Behind each boom arm of a loader's bucket, two upright 30 mm plates stand 220 mm apart on the bucket's 12 mm back. The pull of the tilt link arrives at the inner plate, and about half of it must reach the outer one: 210 kN away from the bucket and 80 kNm of twist. Design the piece that joins them. From the arm's pin axis, with x toward the machine, the flat back is at x −324 and reaches from 380 mm below the pin to 670 above. The arm's nose swings between the plates on a 170 mm radius. Ore and water get everywhere. 300 are required in a year.

Twist calls for a closed section, and the bucket's back already offers one wall. A U-shaped channel closes the other three. It is 660 mm high and 124 mm deep, so its face at x −200 leaves 30 mm to the arm's nose.

The box encloses about 645 × 122 mm. With 80 kNm the shear flow is 80 kNm / (2 × 0.0787 m²) = 508 N/mm: 34 MPa in the channel's 15 mm and 42 in the back's 12 mm. The 210 kN runs through the two short legs and adds about 60 MPa there. A flat plate between the uprights would leave the section open, and it would twist.

The channel is laser-cut from S355 as a plain rectangle and bent twice, on a 27.5 mm inside radius. It is 220 mm wide, fills the gap, and is welded to both uprights and to the back.

The model, in CadQuery:

```python
"""Outer channel. The origin lies on the pin's axis, midway between the uprights; x points toward the machine, y up (TORQUE_Z too is measured along it) and z along the pin."""

import cadquery as cq

SHELL_T = 12
POCKET_X = -330
POCKET_BACK = POCKET_X + SHELL_T / 2
TORQUE_T = 15
TORQUE_X = -200
TORQUE_Z = (-20, 640)
SLOT = 220
BEND_R = 35  # at the middle of the plate

width = SLOT
depth = TORQUE_X - POCKET_BACK
height = TORQUE_Z[1] - TORQUE_Z[0]

inside = (
    cq.Workplane("XY", origin=(POCKET_BACK, TORQUE_Z[0] + TORQUE_T, 0))
    .box(depth - TORQUE_T, height - 2 * TORQUE_T, width, centered=(False, False, True))
    .edges("|Z and >X")
    .fillet(BEND_R - TORQUE_T / 2)
)

result = (
    cq.Workplane("XY", origin=(POCKET_BACK, TORQUE_Z[0], 0))
    .box(depth, height, width, centered=(False, False, True))
    .edges("|Z and >X")
    .fillet(BEND_R + TORQUE_T / 2)
    .cut(inside)
)
```
